At the rear of a robot's base this bracket holds the charging contacts and a docking sensor, and takes a 200 N knock on the rear cover. Measured from the base centre on the floor, rear +y, it stands on a plate (top z 90) with M4 threads at (±25,216), and its rear face lies at y 235; there it meets the rear cover's M4 screws at (±50,160) in x and z, an insulating plate with M4 screws at (±27,107/163), and a sensor with M3 threads at (±17,212) and a 10 mm barrel between them that points forward. The contacts' screws and terminals need free space within x ±16, z 94 to 136. It comes out whenever the battery is changed; 1,500 a year, indoors.

The knock decides this bracket. It arrives at the cover's screws, 69 mm above the middle of the foot, and must pass round a window for the terminals.

I cut and bend it from 2.5 mm S235. It is 118 mm wide down to the foot, and the 40 mm window leaves two legs of 39 mm. Their stress is 200 N x 69 mm / 81 mm³ = 170 MPa, against a yield of 235 MPa. The window runs right through the bend, because the terminals need room from z 94 and the bend only ends at z 95.

At z 160 the full width forms shoulders for the cover's screws. Above them a 72 mm tongue carries the sensor, with a 14 mm hole for its barrel.

Self-clinching M4 nuts take the screws of cover and insulator, as nobody can hold a loose nut behind the plate. The foot has only two plain holes, so two thumb screws free the whole bracket.

The model, in CadQuery:

```python
"""Dock bracket. Its wide legs take a knock on the rear shell."""

import cadquery as cq

SIDES = (1, -1)


def both(points):
    """The points and their mirror images in x."""
    return [(side * x, *rest) for side in SIDES for x, *rest in points]


def grid(dx, dy, x=0, y=0):
    """The corners of a dx by dy rectangle about x, y."""
    return [(x + i * dx / 2, y + j * dy / 2) for i in SIDES for j in SIDES]


DOCK_EYE_Z = 212
CONTACT_ZS = (101, 129)
CONTACT_L = 40
REAR_SCREWS = both([(50, 160)])
CLEAR = {3: 3.4, 4: 4.5, 5: 5.5, 6: 6.6, 10: 10.5}  # clearance holes
THICK = 2.5
CLINCH_HOLE = 5.4
PLATE_Z = 86
PLATE_T = 4
FLOOR_Z = PLATE_Z + PLATE_T
DOCK_Y = 235
DOCK_W = 72
DOCK_FOOT_W = 118
DOCK_FEET = both([(25, 216)])
CONTACT_Z = sum(CONTACT_ZS) / 2
INSULATOR_SCREWS, DOCK_EYE_SCREWS = grid(54, 56, 0, CONTACT_Z + 20), both([(17, DOCK_EYE_Z)])

back, shoulder = cq.Workplane("XZ", origin=(0, DOCK_Y - THICK / 2, 0)), REAR_SCREWS[0][1]

# sheet bent with an inside radius of one thickness
sheet = (
    cq.Workplane("YZ")
    .moveTo(DOCK_Y - 30, FLOOR_Z)
    .lineTo(DOCK_Y - 2 * THICK, FLOOR_Z)
    .tangentArcPoint((2 * THICK, 2 * THICK))
    .lineTo(DOCK_Y, shoulder)
    .lineTo(DOCK_Y - THICK, shoulder)
    .lineTo(DOCK_Y - THICK, FLOOR_Z + 2 * THICK)
    .tangentArcPoint((-THICK, -THICK))
    .lineTo(DOCK_Y - 30, FLOOR_Z + THICK)
    .close()
    .extrude(DOCK_FOOT_W / 2, both=True)
)

# shoulders for the rear shell, and a tongue for the docking sensor
shoulders = back.center(0, shoulder).rect(DOCK_FOOT_W, 24).extrude(THICK / 2, both=True).edges("|Y").fillet(4)
tongue_h = DOCK_EYE_Z + 16 - shoulder
tongue = back.center(0, shoulder + tongue_h / 2).rect(DOCK_W, tongue_h).extrude(THICK / 2, both=True)

# window for the contacts' screws and terminals, right through the bend
window = back.center(0, CONTACT_Z - 4).rect(CONTACT_L, 58).extrude(9, both=True).edges("|Y").fillet(3)

result = (
    sheet.union(shoulders)
    .union(tongue)
    .cut(window)
    .copyWorkplane(cq.Workplane("XY"))
    .pushPoints(DOCK_FEET)
    .circle(CLEAR[4] / 2)
    .cutThruAll()
    .copyWorkplane(back)
    .pushPoints(INSULATOR_SCREWS + REAR_SCREWS)
    .circle(CLINCH_HOLE / 2)
    .cutThruAll()
    .copyWorkplane(back)
    .pushPoints(DOCK_EYE_SCREWS)
    .circle(CLEAR[3] / 2)
    .cutThruAll()
    .copyWorkplane(back)
    .pushPoints([(0, DOCK_EYE_Z)])
    .circle(14 / 2)
    .cutThruAll()
)
```
